Each side of a robot's wrist has a pair of gears that run in grease. A cap must close them in.

Datum: the wrist's bend axis on the flat joint face; y runs back toward the forearm.
- Gears: 135 mm across at y = 0, and 90 mm across at y = 109.5. With their screws they stand 20 mm out of the face.
- The joint face is round at the front, with a 94 mm radius, and narrows to 134 mm at its rear end, y = 169, where a flange stands 21 mm out of it.
- M5 threads: y = −50, z = ±65; y = 48, z = ±73; y = 146, z = ±46.
- A moving hose passes 35 mm out from the face.
- Grease stays in; water and soil stay out. Plants and hoses brush past, so nothing may catch.
- The same cap should fit left and right.
- 100 a year, two to a robot.

The cap is a shallow bowl with thick screw lands, which a sand casting in A356 gives at a hundred a year. It is cast joint face up and then faced, grooved and drilled.

The room inside follows the two gears with 2.5 to 3 mm of air and is 22 mm deep, 2 mm more than they need. The cap is 29 mm high, so 7 mm of wall remains outside. Its outer edge is rounded by 22 mm, so that leaves and hoses slide off. Nothing stands up from the flat side, and the hose passes 6 mm clear of it. A raised ring there, 5 mm high with flanks about 68° steep, would still pass under the hose, but leaves, or a hose that brushes the cap, could catch on it, and it would serve no need.

A groove, 2.5 mm wide and 1.5 mm deep, runs round the room and squeezes a 2 mm sealing cord. It lies inside the screws, so their holes need no seal. The six M5 heads sink into deep counterbores over 10 mm of metal. The cap is symmetric about its long axis, so one casting fits both sides.

CAD program (build123d, mm):

```python
"""Wrist cap. The origin is on the bend axis, 97 mm inside the joint face; x points out of that face, and y back toward the forearm."""

import math
from collections import namedtuple
from functools import cache
from build123d import *

FOREARM = 960
DRAFT = 1.5
PRINT = 35  # length of a core print
TAP_PAST, RUN_OUT = 1.5, 2  # in pitches: the tap goes past the screw, and the drill past the tap
PITCH = {3: 0.5, 4: 0.7, 5: 0.8, 6: 1, 8: 1.25, 10: 1.5, 12: 1.75}
TAP_DRILL = {3: 2.5, 4: 3.3, 5: 4.2, 6: 5, 8: 6.8, 10: 8.5, 12: 10.2}
CLEARANCE = {3: 3.4, 4: 4.5, 5: 5.5, 6: 6.6, 8: 9, 10: 11, 12: 13.5}
COUNTERBORE = {3: 6.5, 4: 8, 5: 9.5, 6: 11, 8: 15, 10: 18, 12: 20}
SQUEEZED = {2: 1.5, 3: 2.5}
Spur = namedtuple("Spur", "module teeth thinned")  # thinned: what comes off a tooth, in modules
CHEEK_PINION, CHEEK_WHEEL = Spur(1.5, 58, 0.05), Spur(1.5, 88, 0.06)


def centres(a, b):
    return a.module * (a.teeth + b.teeth) / 2


def polar(radius, angle, about=(0, 0)):
    return (about[0] + radius * math.cos(math.radians(angle)), about[1] + radius * math.sin(math.radians(angle)))


FOREARM_FACE = -772
CHEEK_R = 94
CHEEK_TAIL = 67
CHEEK_CORNER = 30
CHEEK_OUT = 97
CAP_OUT = 126
CAP_ROUND = 22
FORK_FACE = FOREARM_FACE + FOREARM
FORK_FLANGE = 18
CROSS_Y = centres(CHEEK_PINION, CHEEK_WHEEL)
CAP_SCREWS = [(y, side * z) for y, z in ((-50, 65), (48, 73), (146, 46)) for side in (-1, 1)]
CAP_GRIP, CAP_ROOM, CAP_LAND, CAP_GROOVE = 10, 22, 3.5, 2.5
RIGHT = (1, 0, 0)
LEFT = (-1, 0, 0)
REAR = (0, 1, 0)
HANGING = (Align.CENTER, Align.CENTER, Align.MAX)
HERE, CUT = Location(), Mode.SUBTRACT


def facing(way, x=0, y=0, z=0):
    """A place at x, y, z whose own z points that way."""
    return Plane((x, y, z), x_dir=REAR if way[0] else RIGHT, z_dir=way).location


def lifted(place, by):
    return place * Pos(0, 0, by)


def outline(points, bevel=False):
    """A face through the points; a third number rounds that corner, or chamfers it."""
    runs = []
    for before, point, after in zip([points[-1], *points], points, [*points[1:], points[0]]):
        at, size = Vector(*point[:2]), point[2] if len(point) > 2 else 0
        a, b = ((Vector(*other[:2]) - at).normalized() for other in (before, after))
        half = math.radians(a.get_angle(b)) / 2
        reach = size if bevel else size / math.tan(half)
        middle = at + (a + b).normalized() * (size / math.sin(half) - size) if size and not bevel else None
        runs.append((at + a * reach, middle, at + b * reach))
    edges = []
    for (start, middle, end), (onward, _, _) in zip(runs, [*runs[1:], runs[0]]):
        if (end - start).length > 1e-6:
            edges.append(Edge.make_three_point_arc(start, middle, end) if middle else Edge.make_line(start, end))
        if (onward - end).length > 1e-6:
            edges.append(Edge.make_line(end, onward))
    face = Face(Wire(edges))
    return face if face.normal_at().Z > 0 else -face


def banded(circles):
    """The face inside a band drawn anticlockwise round circles (x, y, radius)."""
    ways = []
    for a, b in zip(circles, [*circles[1:], circles[0]]):
        run = math.hypot(b[0] - a[0], b[1] - a[1])
        ways.append(math.degrees(math.atan2(b[1] - a[1], b[0] - a[0]) - math.acos((a[2] - b[2]) / run)))
    edges = []
    for a, b, come, go in zip(circles, [*circles[1:], circles[0]], [ways[-1], *ways], ways):
        edges.append(Edge.make_three_point_arc(*(polar(a[2], come + (go - come) % 360 * share, a) for share in (0, 0.5, 1))))
        edges.append(Edge.make_line(polar(a[2], go, a), polar(b[2], go, b)))
    return Face(Wire(edges))


def revolved(points, place=HERE, mode=Mode.ADD, bevel=True):
    """Revolves a section (radius, z) about the place's z. Turned sections have chamfers, cast ones blends."""
    revolve(place * (Plane.XZ * outline(points, bevel)), Axis(place.position, place.z_axis.direction), mode=mode)


def drafted(face, place, back, forth, mode=Mode.ADD):
    """Extrudes a face from the parting at the place, with draft both ways."""
    if forth:
        extrude(place * face, forth, taper=DRAFT, mode=mode)
    if back:
        extrude(place * -face, back, taper=DRAFT, mode=mode)


def drilled(places, d, depth):
    with Locations(*places):
        Cylinder(d / 2, depth, align=HANGING, mode=CUT)


def faced(place, d, above=12):
    drilled([lifted(place, above)], d, above)


def tapped(places, size, depth):
    drilled(places, size, depth)
    drilled(places, TAP_DRILL[size], depth + RUN_OUT * PITCH[size])


class Bolts(namedtuple("Bolts", "places size grip length button", defaults=[False])):
    """A set of screws. The places lie in the joint face and look toward the heads; grip is what they clamp."""

    def on(self, place):
        return self._replace(places=[place * at for at in self.places])

    def heads(self):
        return [lifted(at, self.grip) for at in self.places]

    def depth(self):
        return math.ceil(self.length - self.grip + TAP_PAST * PITCH[self.size])

    def tap(self, through=None):
        if through:
            drilled(self.places, self.size, through)
        else:
            tapped(self.places, self.size, self.depth())

    def clear(self, sink=0, d=None):
        drilled(self.heads(), CLEARANCE[self.size], self.grip)
        if sink:
            drilled([lifted(at, sink) for at in self.heads()], d or COUNTERBORE[self.size], sink)


def tip_radius(gear):
    return gear.module * (gear.teeth / 2 + 1)


CAP_BOLTS = Bolts([facing(RIGHT, CHEEK_OUT, y, z) for y, z in CAP_SCREWS], 5, CAP_GRIP, 20)
CHEEK_END = FORK_FACE - FORK_FLANGE


def cheek_outline(end, grown=0):
    return banded([(0, 0, CHEEK_R + grown), *((end - CHEEK_CORNER, side * (CHEEK_TAIL - CHEEK_CORNER), CHEEK_CORNER + grown) for side in (-1, 1))])


@cache
def wrist_cap_casting():
    with BuildPart() as casting:
        drafted(cheek_outline(CHEEK_END - 2), facing(RIGHT, CHEEK_OUT - 2), 0, CAP_OUT - CHEEK_OUT + 2)
        fillet(casting.faces().sort_by(Axis.X)[-1].edges(), CAP_ROUND)
    return casting.part


def cap_room(grown=0):
    return banded([(0, 0, tip_radius(CHEEK_WHEEL) + 3 + grown), (CROSS_Y, 0, tip_radius(CHEEK_PINION) + 2.5 + grown)])


@cache
def wrist_cap_core():
    room = cap_room()
    with BuildPart() as core:
        extrude(facing(RIGHT, CHEEK_OUT - 2) * room, CAP_ROOM + 2)
        fillet(core.faces().sort_by(Axis.X)[-1].edges(), 7)
        drafted(room, facing(RIGHT, CHEEK_OUT - 2), PRINT - 15, 0)
    return core.part


with BuildPart() as cap:
    add(wrist_cap_casting())
    add(wrist_cap_core(), mode=CUT)
    faced(facing(LEFT, CHEEK_OUT), 400)
    track = Face(cap_room(CAP_LAND + CAP_GROOVE / 2).outer_wire(), [cap_room(CAP_LAND - CAP_GROOVE / 2).outer_wire()])
    extrude(facing(RIGHT, CHEEK_OUT) * track, SQUEEZED[2], dir=RIGHT, mode=CUT)  # for the sealing cord
    CAP_BOLTS.clear(sink=CAP_OUT - CHEEK_OUT)

result = cap.part
```
